- Joins a robot's rolling forearm joint to the fork that carries its wrist; the harness runs through it.
- Datum: the fork's end face, x toward the elbow, on the joint's axis.
- Fork: seat 76, four M6 threads at ±45 across and ±40 up, one 4 mm dowel at 44 to the side.
- Reducer's output at x = 178: diameter 76, twelve M4 on a 57 circle. Its case steps out to 90 at x = 181 and to 110 at x = 190, where twelve M4 screw heads on a 102 circle stand 4 high, up to x = 186. The elbow starts at x = 199, and has a zero mark 1.5 wide on the side of the user's plate; the neck needs one to line up with it.
- A lip seal runs on the neck's end, about 116 across, 5 from the elbow.
- Cable sleeve: seat 42, collar 44.6 × 1.8.
- User's connector plate: 80 × 54, centred at x = 58 and 50 to the side, M3 on 70 × 40. The connectors' backs fill 52 × 30.
- Cable clip: one M5 screw behind that plate.
- Bending up to 258 N m, twist 56 N m.
- 200 a year.

A hollow body that changes from a rectangular flange to a round end is natural work for a sand casting, here A356 on its side round one core. Milling it from solid would waste most of the bar.

The walls are 5 mm; only the rim round the reducer's flange, which bears no more than the seal, is machined down to 2 to 3 mm. At the user's window, 60 × 36, a tube of about 92 mm has a section modulus near 17,000 mm³ for sideways bending, so 258 N m gives 15 MPa. The wall is there for casting and stiffness.

An 8 mm web bolts to the reducer and holds the cable sleeve, whose collar the reducer shuts in. Behind it the bore steps out to clear the fixed case by 0.7 at the flange, and the end is faced for the seal.

At the fork, a 10 mm flange takes the M6 bolts from behind. A spigot 3 long centres the joint and a dowel sets its angle.

The part in CadQuery (millimetres):

```python
"""Forearm neck. The origin is the wrist centre, so the fork's end face lies at x = 288; z is up, and the user's plate is on +y."""

import math
import cadquery as cq

FOREARM = 632  # to the wrist centre
PITCH = {3: 0.5, 5: 0.8}  # ISO coarse threads
CLEARANCE = {4: 4.5, 6: 6.6}  # ISO 273 medium
DRAFT = 1.5  # of the sand castings
STOCK = 2  # left on cast faces that are machined
LEAD_IN = 0.5  # chamfer at the mouth of a seat
PLAY = 0.05
ZERO_MARK = 1.5


def spun(*outline):
    """A closed outline of (x, radius) revolved about the x axis."""
    return cq.Workplane("XY").polyline(outline).close().revolve(360, (0, 0, 0), (1, 0, 0))


def tapped(places, d, depth, run_out):
    """Blind threads at the places of a workplane. run_out: of the tap drill past the thread, in pitches."""
    drill = places.circle((d - PITCH[d]) / 2).extrude(depth + run_out * PITCH[d])
    return places.circle(d / 2).extrude(depth).union(drill)


def section(x, half, high, fullness):
    """A closed curve across the x axis, of a half height and a half width. Fullness: 2 is an ellipse, 6 nearly square."""
    edges = []
    lean = min(math.tan(math.radians(DRAFT + 0.5)) * high, 0.6 * half)
    turns = [k * math.pi / 200 for k in range(201)]
    rise = [math.sin(t) ** (2 / fullness) if 0 < k < 200 else 0 for k, t in enumerate(turns)]
    for side in (-high, high):
        fine = [((half - lean * r) * math.copysign(abs(math.cos(t)) ** (2 / fullness), math.cos(t)), side * r) for t, r in zip(turns, rise)]
        run = [0]
        for p, q in zip(fine, fine[1:]):
            run.append(run[-1] + math.dist(p, q))
        points = [fine[0]]
        for k in range(1, 12):
            s = run[-1] * k / 12
            i = max(j for j, r in enumerate(run) if r <= s)
            t = (s - run[i]) / (run[i + 1] - run[i])
            points.append([p + (q - p) * t for p, q in zip(fine[i], fine[i + 1])])
        points.append(fine[-1])
        ways = [cq.Vector(0, way * side, -lean).normalized() * (run[-1] / 12) for way in (1, -1)]
        edges.append(cq.Edge.makeSpline([cq.Vector(x, y, z) for z, y in points], ways, parameters=list(range(13)), scale=False))
    return cq.Wire.assembleEdges(edges)


def evenly(rows, count):
    """Rows at even steps, on curves through the given ones that never overshoot them."""
    steps = [math.dist(a[:2], b[:2]) for a, b in zip(rows, rows[1:])]
    rates = [[(v - u) / h for u, v in zip(a, b)] for a, b, h in zip(rows, rows[1:], steps)]
    slopes = [rates[0], *([2 * p * q / (p + q) if p * q > 0 else 0 for p, q in zip(a, b)] for a, b in zip(rates, rates[1:])), rates[-1]]
    out = []
    for i in range(count):
        s, k = i * sum(steps) / (count - 1), 0
        while k < len(steps) - 1 and s > steps[k]:
            s, k = s - steps[k], k + 1
        t, h = s / steps[k], steps[k]
        out.append([(1 + 2 * t) * (1 - t) ** 2 * a + t * (1 - t) ** 2 * h * p + t * t * (3 - 2 * t) * b + t * t * (t - 1) * h * q
                    for a, b, p, q in zip(rows[k], rows[k + 1], slopes[k], slopes[k + 1])])
    return out


def flowing(rows, count=18, wall=0):
    """A smooth body through rows of (x, half height, half width, fullness). With wall, the room inside."""
    wires = [section(x, h - wall, w - wall, n) for x, h, w, n in evenly(rows, count)]
    return cq.Workplane(obj=cq.Solid.makeLoft(wires))


J4_OUTER = 110
J4_FLANGE = 9
J4_BODY = 90
J4_BODY_TOP = 18
J4_TOP = 21
J4_OUTPUT = 76

SEAM_X, SEAM_R = -145, 59  # the face that the J4 reducer sits on
SEAM = FOREARM + SEAM_X
SEAM_GAP = 5
FORK_END, NECK_FLANGE, NECK_SPIGOT, NECK_WEB, NECK_WALL = 288, 10, (76, 3), 8, 5
NECK_ROWS = [(296, 46, 47, 3.4), (340, 46, 46.5, 3.2), (390, 46, 46, 2.5), (418, 47, 47, 2.1), (436, 52.5, 52.5, 2), (456, 57.5, 57.5, 2), (SEAM - SEAM_GAP + STOCK, SEAM_R, SEAM_R, 2)]  # x, half height, half width, fullness
NECK_CLEAR = 54.5  # the flange is faced behind, outside this radius
USER_X, USER_Y, USER_PLATE, USER_WINDOW = 346, 50, (80, 54), (60, 36)  # user connections, on the far side
FORK_NOSE, FORK_HIGH, FORK_HIGH_AT, FORK_CROWN = 43, 50.5, 205, 2.5  # the fork's half heights at its sides, where it is highest, and its rise toward the middle
FORK_HALF = 54
FORK_ARC = (FORK_HIGH_AT ** 2 + FORK_HIGH ** 2 - FORK_NOSE ** 2) / (2 * (FORK_HIGH - FORK_NOSE))  # radius of the top and bottom edges


def fork_edge(x):
    return FORK_HIGH - FORK_ARC + math.sqrt(FORK_ARC ** 2 - (x - FORK_HIGH_AT) ** 2)


NECK_PILOT = NECK_SPIGOT[0] - 2 * PLAY
WEB_BACK = SEAM - J4_TOP - NECK_WEB
# diameters, and the x of their floors
NECK_SKIRT = (J4_OUTER + 1.4, SEAM - J4_FLANGE - 5.5)
NECK_CUP = (J4_BODY + 3, SEAM - J4_BODY_TOP - 1)
NECK_SEAT = (J4_OUTPUT, SEAM - J4_TOP)
SLEEVE_COLLAR = (45, SEAM - J4_TOP - 2)  # the reducer shuts the sleeve's collar in
SLEEVE_SEAT = (42, WEB_BACK)
WEB_FACE = (66, WEB_BACK - STOCK)
NECK_CLIP_THREAD = (322, -32, 13)  # behind the user plate


def neck_body():
    """The forearm's neck as cast, before it is cored."""
    high, (long, wide) = fork_edge(FORK_END) + FORK_CROWN / 2, USER_PLATE
    flange = (
        cq.Workplane("XZ", origin=(FORK_END + (NECK_FLANGE - NECK_SPIGOT[1]) / 2, 0, 0))
        .rect(NECK_FLANGE + NECK_SPIGOT[1] + 2 * (STOCK + 1.5), 2 * high)
        .extrude(FORK_HALF, taper=DRAFT)
        .mirror("XZ", union=True)
    )
    rounded = (
        cq.Workplane("YZ", origin=(FORK_END - 20, 0, 0))
        .rect(2 * FORK_HALF, 2 * (high + 1))
        .extrude(50)
        .edges("|X")
        .fillet(9)
    )
    user_boss = (
        cq.Workplane("ZX", origin=(USER_X, 28, 0))
        .placeSketch(cq.Sketch().rect(wide + 2, long + 2).vertices().fillet(5))
        .extrude(USER_Y + STOCK - 28, taper=2)
    )
    return flange.intersect(rounded).union(flowing(NECK_ROWS)).union(user_boss)


def neck_room():
    web, mouth = WEB_FACE[1], NECK_SPIGOT[0] / 2 - 5
    sleeve, cup, skirt = (d / 2 - STOCK for d, _ in (SLEEVE_SEAT, NECK_CUP, NECK_SKIRT))
    rows = [(FORK_END + NECK_FLANGE + 4, *NECK_ROWS[0][1:]), *NECK_ROWS[1:-2], (web, *NECK_ROWS[-2][1:])]
    bore = spun(
        (FORK_END - 15, 0), (FORK_END - 15, mouth), (web - 40, mouth), (web - 40, sleeve), (web + 13, sleeve), (web + 14, cup),
        (SEAM - 10, cup), (SEAM - 10, skirt), (SEAM + 5, skirt), (SEAM + 5, 0),
    )
    clip_boss = (
        cq.Workplane("XY", origin=NECK_CLIP_THREAD)
        .polyline([(0, 0), (6, 0), (7, -13), (0, -13)])
        .close()
        .revolve(360, (0, 0, 0), (0, 1, 0))
    )
    return flowing(rows, 16, NECK_WALL).union(bore).cut(clip_boss)


neck = neck_body().cut(neck_room())

# the fork's end, with its spigot, and the back of the flange
spigot, long = NECK_PILOT / 2, NECK_SPIGOT[1]
neck = neck.cut(spun(
    (FORK_END - 12, 0), (FORK_END - 12, 80), (FORK_END, 80), (FORK_END, spigot),
    (FORK_END - long + LEAD_IN, spigot), (FORK_END - long, spigot - LEAD_IN), (FORK_END - long, 0),
))
back = FORK_END + NECK_FLANGE
neck = neck.cut(spun((back, NECK_CLEAR), (back, 80), (back + 5, 80), (back + 5, NECK_CLEAR)))

# the user's plate
user_face = (USER_X, USER_Y, 0)
neck = neck.cut(cq.Workplane("XZ", origin=user_face).rect(86, 60).extrude(-4))
neck = neck.cut(cq.Workplane("XZ", origin=user_face).rect(*USER_WINDOW).extrude(16).edges("|Y").fillet(5.5))

# the reducer's and the sleeve's seats, and both faces of the web
neck = neck.cut(spun(
    (SEAM, 0), (SEAM, SEAM_R + 2), (SEAM - SEAM_GAP, SEAM_R + 2),
    (SEAM - SEAM_GAP, NECK_SKIRT[0] / 2), (NECK_SKIRT[1], NECK_SKIRT[0] / 2),
    (NECK_SKIRT[1], NECK_CUP[0] / 2), (NECK_CUP[1], NECK_CUP[0] / 2),
    (NECK_CUP[1], NECK_SEAT[0] / 2 + LEAD_IN), (NECK_CUP[1] - LEAD_IN, NECK_SEAT[0] / 2), (NECK_SEAT[1], NECK_SEAT[0] / 2),
    (NECK_SEAT[1], SLEEVE_COLLAR[0] / 2), (SLEEVE_COLLAR[1], SLEEVE_COLLAR[0] / 2),
    (SLEEVE_COLLAR[1], SLEEVE_SEAT[0] / 2 + LEAD_IN), (SLEEVE_COLLAR[1] - LEAD_IN, SLEEVE_SEAT[0] / 2), (SLEEVE_SEAT[1], SLEEVE_SEAT[0] / 2),
    (SLEEVE_SEAT[1], WEB_FACE[0] / 2), (WEB_FACE[1], WEB_FACE[0] / 2), (WEB_FACE[1], 0),
))

# screws, bolts and dowel
neck = neck.cut(cq.Workplane("YZ", origin=(WEB_BACK, 0, 0)).polarArray(57 / 2, 15, 360, 12).circle(CLEARANCE[4] / 2).extrude(NECK_WEB))
neck = neck.cut(cq.Workplane("YZ", origin=(FORK_END, 0, 0)).rarray(90, 80, 2, 2).circle(CLEARANCE[6] / 2).extrude(NECK_FLANGE))
neck = neck.cut(cq.Workplane("YZ", origin=(FORK_END, 44, 0)).circle(4 / 2).extrude(6))

# threads
neck = neck.cut(tapped(cq.Workplane("XZ", origin=user_face).rarray(70, 40, 2, 2), 3, 7, 2))
neck = neck.cut(tapped(cq.Workplane("XZ", origin=NECK_CLIP_THREAD), 5, 8.5, 1.5))

# the zero mark stops short of the face that the seam's seal runs on
neck = neck.cut(cq.Workplane("XZ", origin=(SEAM - SEAM_GAP - 8, SEAM_R + 1, 0)).slot2D(8 + ZERO_MARK, ZERO_MARK).extrude(2.5))

result = neck
```
